We need the right half of a pterosaur's head for a 65 g flying toy that may fall on its beak from 850 mm; 100,000 a year. With x aft, y right and z up from the floor, it meets the left half on the plane y = 0, where that half has pegs 1.4 mm across and 1.6 mm long at (x, z) = (-68, 12.6), (-44, 29.6) and (-27, 42), and it slides aft onto a neck whose tenon is 5.4 mm wide, runs from x = -48.6 to -36.4 and from z = 18 to 24.6, and takes a 1.7 x 6 mm screw (head 3.2 mm) from below at x = -43. The whole head should weigh 5 g to balance the hind legs, must look right when painted and fit over the neck, 7.6 mm wide up to z = 26 at x = -38.

The head is painted and its halves are glued, so it is injection moulded in ABS. Splitting it on the middle plane lets beak, brow, eye and crest draw straight out sideways. The nostril, a blind pocket, draws the same way.

The wall is 1.3 mm, more than the shape needs, because weight is wanted this far forward. The foremost 17 mm of the beak is solid, up to 3.9 mm thick in this half. Fed through the thin wall it would sink and show under the paint, so the mould's gate must be at the beak, on the glued face, and be trimmed flush. Brow, eye and cheek are thick too, 3 to 3.7 mm at their fullest, and that gate feeds them only through thinner wall, so as drawn they would sink and show. The core must reach further into them from behind, to leave 2 mm at most, and the weight this takes out must go back into the wall elsewhere.

Three bosses of 3.2 mm have sockets 0.08 mm wider and 0.3 mm deeper than the pegs, so the joint closes on its faces and not on the pegs' ends.

A sideways or vertical knock on the beak goes into the neck through two bulkheads, at x = -47 and -40.6, each with a window that has about 0.1 mm of play: the front one round the tenon, the rear one round the end of the neck itself, which is 6.6 mm wide there. A 1.3 mm shelf joins them under the tenon. The screw's head bears under that shelf and pulls the tenon down onto it. Its driver enters through a 3.8 mm hole under the jaw, where it isn't seen from above.

The model, in CadQuery:

```python
"""Right head."""

import math
import cadquery as cq

WALL, DRAFT, SIDE_DRAFT = 0.8, 1, 3
ARCH_X, ARCH_Z, ARCH_FRONT_R, ARCH_REAR_R = 6, 22, 105, 200  # the camber of the wing's underside
THROAT_X, HIP_X, HEEL_X, SOLE_SEAM_Z = -25.5, 46, 65, 12.6  # the seam is level ahead of the throat and behind the heel
BACK = [(-42, -3, 3, 22.5, 1.2, 0), (-38, -3.8, 3.8, 26, 1.8, 0), (-33, -4.4, 4.4, 30, 2.3, 0), (-28, -4.9, 4.9, 31.1, 2.5, 0), (-22, -5.9, 5.9, 31.4, 3.1, 0),
        (-15, -10, 10, 31.4, 5.2, 0), (-7, -13.5, 13.5, 31.3, 6.2, 0),
        (4, -14, 14, 30.8, 5.8, 0), (16, -13, 13, 29.8, 5.3, 0), (27, -11, 11, 28.3, 5, 0), (35, -6.8, 6.8, 26.5, 3.6, 0), (40, -3.4, 3.4, 24.9, 2, 0),
        (42.8, -1.7, 1.7, 23.5, 1, 0), (43.8, -0.7, 0.7, 22.2, 0.4, 0)]
HEAD_WALL = 1.3  # its weight balances the hind legs
SKULL = [(-95.8, 4.4, 5.4, 0.7, 0.7, 0.6), (-94.8, 3.6, 6.3, 1.6, 1.5, 1.3), (-92, 3.8, 7.4, 2, 1.8, 1.5), (-85, 5.1, 10.4, 2.8, 2.4, 1.9),
         (-75, 7.6, 15.1, 3.8, 3.1, 2.2), (-62, 11.2, 22.1, 5.1, 4, 2.6), (-52, 14.1, 28.1, 6.1, 4.4, 3),
         (-45, 16.2, 34.3, 6.6, 4.4, 3.4), (-40, 19, 38.9, 5.9, 4.6, 3.5), (-36, 24.5, 42, 4.6, 4.3, 3.5), (-31, 31.3, 45.5, 3.5, 3.8, 3.4),
         (-25, 38.3, 49, 2.8, 3.2, 3.1), (-17, 45.4, 53, 2.3, 2.7, 2.7), (-10.6, 49.2, 55, 2, 2.3, 2.3),
         (-8.2, 50.6, 54.7, 1.7, 2, 1.9), (-7, 52, 53.6, 0.9, 1, 0.9)]
JAW = [(-95.2, 2.9, 4.4, 0.6, 0.7, 0.7), (-94.3, 2.1, 5, 1.3, 1.4, 1.5), (-91.5, 1.9, 5.8, 1.7, 2, 2.1), (-85, 2.1, 8, 2.3, 2.7, 2.9),
       (-75, 3.6, 11, 3.2, 3.7, 3.9), (-62, 6.8, 15.2, 4.4, 5, 5.3), (-52, 9.8, 18.3, 5.4, 6.1, 6.4),
       (-44, 12.6, 21.5, 6.4, 7.1, 7.3), (-38.2, 14.7, 23, 7, 7.6, 7.5), (-36.4, 15.3, 22, 6.7, 7.1, 7)]
CHEEK = [(-46, 19, 21, 5, 5, 4.5), (-43.8, 18.6, 25.6, 6.6, 6.3, 5.4), (-41.5, 18.6, 27, 7.8, 7.6, 6.6), (-39.5, 18.4, 26.2, 8.2, 8, 7),
         (-37.7, 18.2, 23.8, 8, 7.8, 7.1), (-36.9, 18.4, 21.4, 6.6, 6.6, 6.2)]
BROW = [(-72.6, 14, 15, 3.7, 3.7, 3.5), (-68.3, 13.4, 17.5, 4.5, 4.4, 3.9), (-65, 16, 19.5, 4.6, 4.6, 4.1), (-59, 19.8, 22.7, 4.9, 4.9, 4.4),
        (-52, 23.5, 26.6, 5.3, 5.3, 4.7), (-46, 26.9, 30.8, 5.5, 5.5, 4.9), (-41, 30.2, 35.8, 5.4, 5.4, 4.8),
        (-38.3, 32.4, 38.8, 5.2, 5.2, 4.6), (-34, 36.3, 39.6, 4.9, 4.8, 4.5), (-31.8, 38.4, 39.8, 4.6, 4.6, 4.3)]
LIP = [(-94.1, 3.8, 4.7, 2.1, 2.1, 2.1), (-91.5, 4.3, 5.4, 2.5, 2.5, 2.5), (-85, 6, 7.2, 3.3, 3.3, 3.3), (-75, 8.8, 10.1, 4.3, 4.3, 4.3),
       (-62, 12.6, 14.1, 5.7, 5.7, 5.7), (-52, 15.5, 17.1, 6.8, 6.8, 6.8),
       (-44, 17.8, 19.5, 7.8, 7.8, 7.8), (-40.8, 18.8, 20.5, 8.5, 8.5, 8.5), (-39, 19.6, 20.6, 8.5, 8.5, 8.5)]
EYE_X, EYE_Z, EYE_TILT, EYE_RIM, EYE_RIM_Y, EYE_R, EYE_Y = -47, 24, 20, (4, 2.8), 5.9, 2.4, 6.6
NOSTRIL, NOSTRIL_FLOOR = [(-60.8, 15.6), (-55, 16.9), (-50.6, 19.2), (-52.4, 22.8), (-58.6, 19.3)], 3.2
HEAD_PEGS, HEAD_BOSS_D, HEAD_PEG_D, HEAD_PEG_L = [(-68, 12.6), (-44, 29.6), (-27, 42)], 3.2, 1.4, 1.6
TENON_W = 5.4
TENON_TOP_Z = 24.6
NECK_PLAY = 0.1
BULKHEAD_X, BULKHEAD_TOP_Z, HEAD_SCREW_X = (-47, -40.6), 27, -43
CASE_SCREW_HEAD_D = 3.2
CASE_CLEAR_D = 2.1


def tan(degrees):
    return math.tan(math.radians(degrees))


def arch(x):
    """Height of the wing's underside at x."""
    x = max(x, THROAT_X)
    r = ARCH_FRONT_R if x < ARCH_X else ARCH_REAR_R
    return ARCH_Z - r + math.sqrt(r * r - (x - ARCH_X) ** 2)


def seam(x):
    """Height of the seam between upper shell and lower frame at x."""
    down = min(max((x - HIP_X) / (HEEL_X - HIP_X), 0), 1)
    return (arch(min(x, HIP_X)) + WALL) * (1 - down) + SOLE_SEAM_Z * down


def even(rows, count):
    """Rows at even steps, on curves that pass through the given ones and never overshoot them."""
    steps = [math.hypot(b[0] - a[0], max(abs(v - u) for u, v in zip(a[1:4], b[1:4]))) for a, b in zip(rows, rows[1:])]
    rates = [[(v - u) / h for u, v in zip(a, b)] for a, b, h in zip(rows, rows[1:], steps)]
    slopes = [rates[0], *([2 * p * q / (p + q) if p * q > 0 else 0 for p, q in zip(a, b)] for a, b in zip(rates, rates[1:])), rates[-1]]
    out = []
    for i in range(count):
        s, k = i * sum(steps) / (count - 1), 0
        while k < len(steps) - 1 and s > steps[k]:
            s, k = s - steps[k], k + 1
        t, h = s / steps[k], steps[k]
        out.append([(1 + 2 * t) * (1 - t) ** 2 * a + t * (1 - t) ** 2 * h * p + t * t * (3 - 2 * t) * b + t * t * (t - 1) * h * q
                    for a, b, p, q in zip(rows[k], rows[k + 1], slopes[k], slopes[k + 1])])
    return out


def inset(rows, wall, ways, ends=None):
    """The rows a wall further in; ways says how each column moves, ends between which two places rows are kept."""
    out = []
    for k, row in enumerate(rows):
        a, b = rows[max(k - 1, 0)], rows[min(k + 1, len(rows) - 1)]
        if ends is None or ends[0] <= row[0] <= ends[1]:
            out.append([row[0], *(row[i] + way * wall * min(math.hypot(1, (b[i] - a[i]) / (b[0] - a[0])), 2.2) for i, way in enumerate(ways, 1))])
    return out


def outline(poles):
    """A smooth curve steered by its poles, closed by a straight line."""
    poles = [cq.Vector(*p) for p in poles]
    spans = len(poles) - 3
    knots = [0] * 3 + [k / spans for k in range(spans + 1)] + [1] * 3
    points = [poles[0]]
    for j in range(4, len(poles)):  # where the curve passes each inner knot
        before, last, t, following, after = knots[j - 2:j + 3]
        u, v, w = (t - before) / (following - before), (t - last) / (after - last), (t - last) / (following - last)
        a = poles[j - 3] * (1 - u) + poles[j - 2] * u
        b = poles[j - 2] * (1 - v) + poles[j - 1] * v
        points.append(a * (1 - w) + b * w)
    points.append(poles[-1])
    tangents = [(poles[1] - poles[0]) * (3 * spans), (poles[-1] - poles[-2]) * (3 * spans)]
    curve = cq.Edge.makeSpline(points, tangents=tangents, parameters=knots[3:-3], scale=False)
    return cq.Wire.assembleEdges([curve, cq.Edge.makeLine(points[-1], points[0])])


def limb(rows, root, wall=0.0, count=36):
    """A back that rises from the seam and runs on past it to the height root, a wall further in."""
    first, last, sections = rows[0][0], rows[-1][0], []
    for x, y0, y1, top, crown, groove in inset(even(rows, count), wall, (1, -1, -1.08, 0, 0)):
        base, half = seam(x), (y1 - y0) / 2
        high = top - base
        eaves = high - crown
        lean, foot = tan(SIDE_DRAFT), root - base - wall
        wall_top = eaves - min(1.2, half / 2)
        side = [(half - lean * h, h) for h in (foot, (foot + wall_top) / 2, wall_top, eaves)]
        roof = [(u * side[-1][0], high - crown * u ** 1.6 - groove * g) for u, g in ((0.78, 0), (0.48, 0), (0.33, 1.5), (0.18, 0))]
        points = side + roof + [(0, high)] + [(-u, h) for u, h in (side + roof)[::-1]]
        tilt = lean * (first + last - 2 * x) / (last - first)
        sections.append(outline([(x + tilt * h, (y0 + y1) / 2 + u, base + h) for u, h in points]))
    return cq.Workplane(obj=cq.Solid.makeLoft(sections))


def back(wall=0.0):
    return limb(BACK, 9, wall, count=40)


def flank(rows, past, wall=0.0, ends=None, count=36):
    """The right half of a part of the head, running on to y = past beyond the middle plane; with a wall, the room in it."""
    sections = []
    for x, z0, z1, low, mid, high in inset(even(rows, count), wall, (1, -1, -1, -1, -1), ends):
        h, lean = z1 - z0, tan(SIDE_DRAFT)
        r = min(h / 4.5, 2.6 - wall / 2)
        points = [(past, z0 + lean * past), (0.05 * low, z0), (0.6 * low, z0 + 0.04 * r), (low, z0 + 0.45 * r), (low, z0 + 1.3 * r),
                  (mid, z0 + 1.3 * r + 0.12 * h), ((mid + high) / 2, z1 - r - 0.16 * h), (high, z1 - r),
                  (0.8 * high, z1 - 0.1 * r), (0.05 * high, z1), (past, z1 - lean * past)]
        sections.append(outline([(x, y, z) for y, z in points]))
    return cq.Workplane(obj=cq.Solid.makeLoft(sections))


NECK_Z = seam(THROAT_X)


def across(x, z, y0, y1, d, draft=DRAFT):
    """A boss or pin of the head, d across at y0, that narrows toward y1."""
    long = y1 - y0
    return cq.Workplane(obj=cq.Solid.makeCone(d / 2, d / 2 - long * tan(draft), long, cq.Vector(x, y0, z), cq.Vector(0, 1, 0)))


def nostril(y0, y1, grow=0.0):
    shape = cq.Workplane("XZ", origin=(0, y0, 0)).polyline(NOSTRIL).close()
    if grow:
        shape = shape.offset2D(grow, "intersection")
    return shape.extrude(y0 - y1).edges("|Y").fillet(0.5 + grow)


def head_wall(x0, x1, z0, z1):
    """A wall of the head from its middle plane to its side."""
    dx, dz, more = x1 - x0, z1 - z0, 9 * tan(0.6)
    return (
        cq.Workplane(origin=(x0, 0, z0))
        .wedge(dx, 9, dz, -more, -more, dx + more, dz + more, centered=False)
        .union(cq.Workplane(origin=(x0, -4, z0)).box(dx, 4, dz, centered=False))
    )


def mortise():
    """Two bulkheads with windows for the tenon, and a shelf between them, on which the head's screw draws it down"""
    (front, rear), thick, under = BULKHEAD_X, HEAD_WALL / 2 - 0.05, NECK_Z - HEAD_WALL
    y0, y1, z0, z1 = -5, TENON_W / 2 + NECK_PLAY, NECK_Z - 0.5, TENON_TOP_Z + NECK_PLAY
    window = (
        cq.Workplane(origin=((front + rear) / 2, (y0 + y1) / 2, z0))
        .rect(rear - front + 4, y1 - y0)
        .extrude(z1 - z0, taper=SIDE_DRAFT)
    )
    return (
        head_wall(front - thick, front + thick, under, BULKHEAD_TOP_Z)
        .union(head_wall(rear - thick, rear + thick, under, BULKHEAD_TOP_Z))
        .cut(window)
        .union(head_wall(front - thick, rear + thick, under + 0.03, NECK_Z - 0.03))
    )


def driver_way():
    """The hole under the jaw through which the head's screw goes in"""
    return (
        cq.Workplane(origin=(HEAD_SCREW_X, 0, NECK_Z - 7))
        .circle((CASE_SCREW_HEAD_D + 0.6) / 2)
        .extrude(7 - HEAD_WALL - 0.3)
    )


def head_room():
    room = flank(SKULL, -2.6, HEAD_WALL, (-80, -13), 48).union(flank(JAW, -3.2, HEAD_WALL, (-78, -37.2)))
    room = room.cut(nostril(NOSTRIL_FLOOR - HEAD_WALL, 9, HEAD_WALL))
    for x, z in HEAD_PEGS:
        room = room.cut(across(x, z, -4, 9, HEAD_BOSS_D - 0.1, -DRAFT))
    return room.cut(mortise())


def neck_socket(play=NECK_PLAY):
    z0 = NECK_Z - play
    return back(-play).intersect(cq.Workplane(origin=(-50, -10, z0)).box(25, 20, 40 - z0, centered=False))


def head_half():
    """The right half of the head, without pegs or sockets."""
    # the eye in its rim
    rim = (
        cq.Workplane("XZ", origin=(EYE_X, 2, EYE_Z))
        .ellipse(EYE_RIM[0] + 0.7, EYE_RIM[1] + 0.7, rotation_angle=EYE_TILT)
        .workplane(offset=2 - EYE_RIM_Y)
        .ellipse(EYE_RIM[0] - 0.3, EYE_RIM[1] - 0.3, rotation_angle=EYE_TILT)
        .loft()
    )
    eye = cq.Workplane(origin=(EYE_X, EYE_Y - EYE_R, EYE_Z)).sphere(EYE_R)
    screw_hole = cq.Workplane(origin=(HEAD_SCREW_X, 0, NECK_Z - 2)).circle(CASE_CLEAR_D / 2).extrude(2.5)
    return (
        flank(SKULL, -2, count=48)
        .union(flank(JAW, -1.6))
        .union(flank(CHEEK, -1.2, count=14))
        .union(flank(BROW, -0.8))
        .union(flank(LIP, -0.4))
        .union(rim)
        .union(eye)
        .cut(nostril(NOSTRIL_FLOOR, 9))
        .cut(head_room())
        .cut(neck_socket())
        .cut(driver_way())
        .cut(screw_hole)
        .cut(cq.Workplane(origin=(-110, -20, -10)).box(120, 20, 80, centered=False))
    )


head = head_half()
for x, z in HEAD_PEGS:
    head = head.cut(across(x, z, -0.1, HEAD_PEG_L + 0.3, HEAD_PEG_D + 0.08))

result = head
```
